A serving robot holds its tray plate on the ends of two steel arm tubes, 20 mm outside with a 2 mm wall. Two M5 screws come down through each tube's upper wall, 11 and 37 mm from its open end, and reach 12 mm below the wall's inner face. They need something inside the tube to hold them. When a guest leans on the tray, one screw can pull with 750 N. A hand-shaped cover leaves 4 mm of room beyond the tube's end, 20.5 mm across. The piece can only go in from that end, and its holes must be brought in line with the tube's. 400 a year, indoors.

A 2 mm tube wall would give an M5 thread two and a half turns, and no nut can be held inside a closed tube. I make one long plug that serves as the nut for both screws, turned from 6061-T6 bar.

Its body is 15.7 mm across in the 16 mm bore, which leaves 0.15 mm all round for adhesive, and 48 mm long, so it passes the far screw by 11 mm. The two cross holes are tapped M5 right through. With nearly 12 mm of thread, 750 N is light even for aluminium.

A head of 20 mm diameter and 3 mm thickness stops on the tube's end, which sets the holes' distance without measuring, and stays within the 4 mm of room. A slot in the head, 2 mm wide and 1.5 mm deep, takes a screwdriver to turn the plug until the holes line up, before the adhesive sets.

CAD program (build123d, mm):

```python
"""Hand plug. The nut of the hand's screws. Its head stops on the arm tube's end at z = 0; it is turned by its slot until the holes line up, and bonded."""

from build123d import *

EDGE = 0.5
TUBE_D = 20
TUBE_END = -249
HAND_BOLTS = (-212, -238)
PLUG_D = 15.7
PLUG_L = 48
PLUG_HEAD = 3
PLUG_SLOT = (2, 1.5)
MIN, MAX = (Align.CENTER, Align.CENTER, Align.MIN), (Align.CENTER, Align.CENTER, Align.MAX)
TO_FRONT = Rot(90, 0, 0)


def bore(places, diameter, depth=None):
    """Holes along z of each place: right through, or that deep to both sides of it."""
    with Locations(*places):
        Hole(diameter / 2, depth)


PLUG_HOLES = [y - TUBE_END for y in HAND_BOLTS]


def rims(part, *places):
    """The circular edges at those (diameter, z)."""
    return part.edges().filter_by(GeomType.CIRCLE).filter_by(lambda e: any(abs(2 * e.radius - d) < 0.05 and abs(e.arc_center.Z - z) < 0.01 for d, z in places))


with BuildPart() as plug:
    Cylinder(PLUG_D / 2, PLUG_L, align=MIN)
    Cylinder(TUBE_D / 2, PLUG_HEAD, align=MAX)
    chamfer(rims(plug, (PLUG_D, PLUG_L), (TUBE_D, -PLUG_HEAD)), EDGE)
    with Locations((0, 0, -PLUG_HEAD)):
        Box(PLUG_SLOT[0], TUBE_D, PLUG_SLOT[1], align=MIN, mode=Mode.SUBTRACT)
    bore([Pos(0, 0, z) * TO_FRONT for z in PLUG_HOLES], 5)  # tapped M5

result = plug.part
```
